- Closes the motor end of a linear slide and carries its stepper motor. 300 a year.
- Datum: the slide's middle (y = 0) and the bench (z = 0).
- Slide base: 130 wide, side walls 10 thick and 50 high; M4 threads in its end at y ±60, z 10 and 45.
- Motor: NEMA 23, axis at z 45, pilot 38.1 x 1.6, 5 mm holes on a 47.14 square, flange 5 thick, body 56.4 square. 1.04 kg, 76 long, up to 1.9 N m.
- The shaft coupling, 25 in diameter, starts 9 mm behind the motor's face.
- Dust cover, resting on this part: 95 wide inside, underside at z 78.5 over the middle 60, falling to 76.5 at its sides. An M4 screw comes down through it, 4 mm from its end.
- A 4 mm sensor cable leaves through an M12 x 1.5 gland. Inside, its free way lies between y 46 and 55.
- Dusty workshop.

The motor's weight and torque are small: 1.9 N m on four screws 33 mm from the axis is 14 N each. Thread depth sets the thickness. 8 mm of 6061 plate gives the M5 motor screws 1.4 diameters of thread. The coupling sets no limit: it starts 1 mm past the plate, and would pass into the pilot bore with 6.6 mm all round.

The outline is milled: 130 wide up to z 50, then a neck 94 wide that fills the cover's end with 0.5 mm each side. The neck's top carries the cover and has its M4 thread, 7 mm deep. The pilot bore is 38.2, so the motor centres itself with 0.1 mm of play.

Counterbores for the upper end screws would leave 1 mm skins on two sides, so those heads lie in open corner steps 4.5 deep. The lower ones keep counterbores. The gland's thread is at y 50, z 22, beside the motor and in line with the cable's way. The plate is tumbled, then anodised with the threads masked.

The part in CadQuery (millimetres):

```python
"""Motor plate."""

import math
import cadquery as cq

PITCH = {3: 0.5, 4: 0.7, 5: 0.8, 6: 1}  # ISO metric coarse
CLEAR = {3: 3.4, 4: 4.5, 5: 5.5, 6: 6.6}
LEAD_GLAND = 12

SLIDE_W = 130
WALL_H = 50
WALL_T = 10
END_T = 8
END_STEP = 4.5
AXIS_Z = 45
COVER_W = 100
COVER_T = 2.5
COVER_TOP = 81
COVER_EDGE = 79
COVER_FLAT = 60
MOTOR_PITCH = 47.14
MOTOR_PILOT_BORE = 38.2
END_HOLES = [(s * (SLIDE_W - WALL_T) / 2, z) for s in (-1, 1) for z in (10, WALL_H - WALL_T / 2)]
LEAD_HOLE = (50, 22)  # the gland of the sensors' cable


def tapped(body, workplane, d, depth):
    """Blind threads, drilled three pitches deeper."""
    body = body.copyWorkplane(workplane).circle(d / 2).cutBlind(-depth)
    return body.copyWorkplane(workplane).circle((d - PITCH[d]) / 2).cutBlind(-(depth + 3 * PITCH[d]))


def counterbored(body, points, d, depth):
    """For socket cap screws, whose heads end 0.5 under the face."""
    face = cq.Workplane("YZ")
    body = body.copyWorkplane(face).pushPoints(points).circle(CLEAR[d] / 2).cutBlind(depth)
    return body.copyWorkplane(face).pushPoints(points).circle(d).cutBlind(d + 0.5)


def mirrored(*half):
    """An outline from its right half."""
    return [*half, *[(-x, y) for x, y in reversed(half)]]


def corners(body, *points):
    """The plate's corner edges at these points and at their mirror images."""
    return body.edges("|X").filter(
        lambda e: any(math.dist((abs(e.Center().y), e.Center().z), p) < 0.01 for p in points)
    )


def slide_end():
    """The plate without its motor and gland holes; the outer face lies at x = 0."""
    edge, neck, top = SLIDE_W / 2, COVER_W / 2 - COVER_T - 0.5, COVER_TOP - COVER_T
    eave = COVER_EDGE - COVER_T - 0.2
    outline = mirrored((edge, 0), (edge, WALL_H), (neck, WALL_H), (neck, eave), (COVER_FLAT / 2 - 1, top))
    plate = cq.Workplane("YZ").polyline(outline).close().extrude(END_T)
    plate = corners(plate, (neck, WALL_H)).fillet(6.5)
    plate = corners(plate, (neck, eave), (edge, 0), (edge, WALL_H)).fillet(2)
    plate = counterbored(plate, END_HOLES, 4, END_T)
    steps = (
        cq.Workplane("YZ")
        .pushPoints([(-edge, WALL_H), (edge, WALL_H)])
        .rect(WALL_T + 2 * END_STEP, WALL_T + 2 * END_STEP)
        .extrude(END_STEP)
        .edges("|X")
        .fillet(END_STEP)
    )
    plate = plate.cut(steps)
    return tapped(plate, cq.Workplane("XY", origin=(END_T / 2, 0, top)), 4, 7)


plate = (
    slide_end()
    .copyWorkplane(cq.Workplane("YZ", origin=(0, 0, AXIS_Z)))
    .circle(MOTOR_PILOT_BORE / 2)
    .cutBlind(END_T)
    .copyWorkplane(cq.Workplane("YZ", origin=(0, 0, AXIS_Z)))
    .rarray(MOTOR_PITCH, MOTOR_PITCH, 2, 2)
    .circle(5 / 2)
    .cutBlind(END_T)
    .copyWorkplane(cq.Workplane("YZ"))
    .pushPoints([LEAD_HOLE])
    .circle(LEAD_GLAND / 2)
    .cutBlind(END_T)
)

result = plate
```
